- Job: the piece of a ceiling light that is screwed to the ceiling box and carries everything else.
- Box: two #8-32 flat-head screws (4.2 mm, head 8.4 mm, 82 degrees) at 70 or 89 mm centres.
- Below: a flat plate lies against its lower face and must turn freely about the centre, over the box screws. An M6 screw from below then clamps it.
- Nuts on the upper face: an M6 clinch nut at the centre (hole 8.75 mm), and an M4 one for the earth (hole 5.4 mm), 20 mm from the centre on the line of the box screws.
- Load: 370 N downward at the centre in the worst case, without permanent bending.
- Room: it must pass into a ceiling hole of 105 mm. The wires are spliced in the box above, so the box has to stay open at the sides.
- Dry indoor air; 20,000 a year.

The strap is a beam on two screws. At 89 mm centres each screw carries 185 N, so the middle sees 185 x 44.5 = 8.2 Nm. I make it 36 mm wide there. Less the 8.75 mm nut hole, 2.5 mm of thickness gives 290 MPa, which S355 steel bears; at 2 mm it would be 455.

The moment falls towards the screws, so the outline tapers to 18 mm at the ends and leaves the box open on both sides. The length of 102 mm passes the 105 mm hole.

One slot at each end, 5.2 mm wide, serves both screw spacings. Its lower edge is countersunk to 8.4 mm at 82 degrees, so the heads lie flush and the plate below turns over them. Beyond the slot 3.9 mm of metal remains, about one and a half thicknesses, which the punch needs.

The blank is pierced and cut in one press stroke, the countersinks are milled, and the piece is tumbled and zinc plated.

The part in CadQuery (millimetres):

```python
"""Strap. Goes across the ceiling box, which stays open for the splices. Its slots are countersunk from below, so the plate under it turns over the screws."""

from math import radians, tan
import cadquery as cq

CLINCH_HOLE = 8.75
EARTH_CLINCH_HOLE = 5.4
STRAP_L, STRAP_W, STRAP_END, STRAP_R, STRAP_T = 102, 36, 18, 7, 2.5
BOX_PITCHES, BOX_SLOT_W = (70, 89), 5.2  # #8-32 screws of NEMA OS 1 ceiling boxes
BOX_HEAD = 8.4
BOX_SINK = 82
STRAP_EARTH = (0, -20)
STRAP_HOLES = [(CLINCH_HOLE, 0, 0), (EARTH_CLINCH_HOLE, *STRAP_EARTH)]


def sink_depth(d, hole, angle=90):
    return (d - hole) / 2 / tan(radians(angle / 2))


def pierce(body, holes):
    for d, x, y in holes:
        body = body.pushPoints([(x, y)]).circle(d / 2).cutThruAll()
    return body


def strap_corners(length, width):
    return [(side * x, side * y) for side in (1, -1) for x, y in ((STRAP_END / 2, -length / 2), (width / 2, 0), (STRAP_END / 2, length / 2))]


def strap_blank(length, width):
    corners = strap_corners(length, width)
    outline = cq.Sketch().polygon(corners + corners[:1]).vertices().fillet(STRAP_R)
    return cq.Workplane("XY").placeSketch(outline).extrude(STRAP_T)


strap = strap_blank(STRAP_L, STRAP_W)
for width, depth, taper in ((BOX_SLOT_W, STRAP_T, 0), (BOX_HEAD, sink_depth(BOX_HEAD, BOX_SLOT_W, BOX_SINK), BOX_SINK / 2)):
    strap = (
        strap.rarray(1, sum(BOX_PITCHES) / 2, 1, 2)
        .slot2D((BOX_PITCHES[1] - BOX_PITCHES[0]) / 2 + width, width, 90)
        .cutBlind(depth, taper=taper)
    )
strap = pierce(strap, STRAP_HOLES)

result = strap
```
